A removable bar closes each end of a cargo deck, and this fixed half of its joint sits on the side rail, a steel tube of 20 mm diameter and 1.5 mm wall. The bar is also 20 mm round. Measured from the rail's surface along the bar's axis, its end is a half-round tongue, flat on that axis, from 4.8 to 28.8 mm, where the full round begins; an M8 × 16 screw passes through it at 16 mm, with 7.5 mm of tongue under the head. Handling puts up to 500 N on the joint, outdoors. 400 a year.

The joint should be no thicker than the bar, so the lug is the matching half of a half lap. It is sawn from 20 mm round S235, which welds to the rail, and is 28 mm long. From 4 mm outward its upper half is milled away. That leaves 0.8 mm of play at each end of the lap, so the bar drops in even if the rails are slightly out of place.

The remaining half is 10 mm thick and tapped M8 right through at 16 mm. The screw has 8.5 mm left for the thread, and no loose nut can get lost when the bar comes off.

The load at the screw acts 12 mm from the step: 500 × 12 = 6 N·m on a half-round section of about 190 mm³, or 31 MPa.

CAD program (build123d, mm):

```python
"""Crossbar lug."""

from build123d import *

TUBE = 20
LUG_L = 28
LAP = 24
LUG_SCREW = 16
UP = (Align.CENTER, Align.CENTER, Align.MIN)


def round_section(outside, inside=0):
    with BuildSketch() as s:
        Circle(outside / 2)
        if inside:
            Circle(inside / 2, mode=Mode.SUBTRACT)
    return s.sketch


with BuildPart() as p:
    extrude(Plane.YZ * round_section(TUBE), LUG_L)
    with Locations((LUG_L, 0)):
        Box(2 * LAP, 2 * TUBE, TUBE, align=UP, mode=Mode.SUBTRACT)
    with Locations((LUG_SCREW, 0)):
        Hole(8 / 2)

result = p.part
```
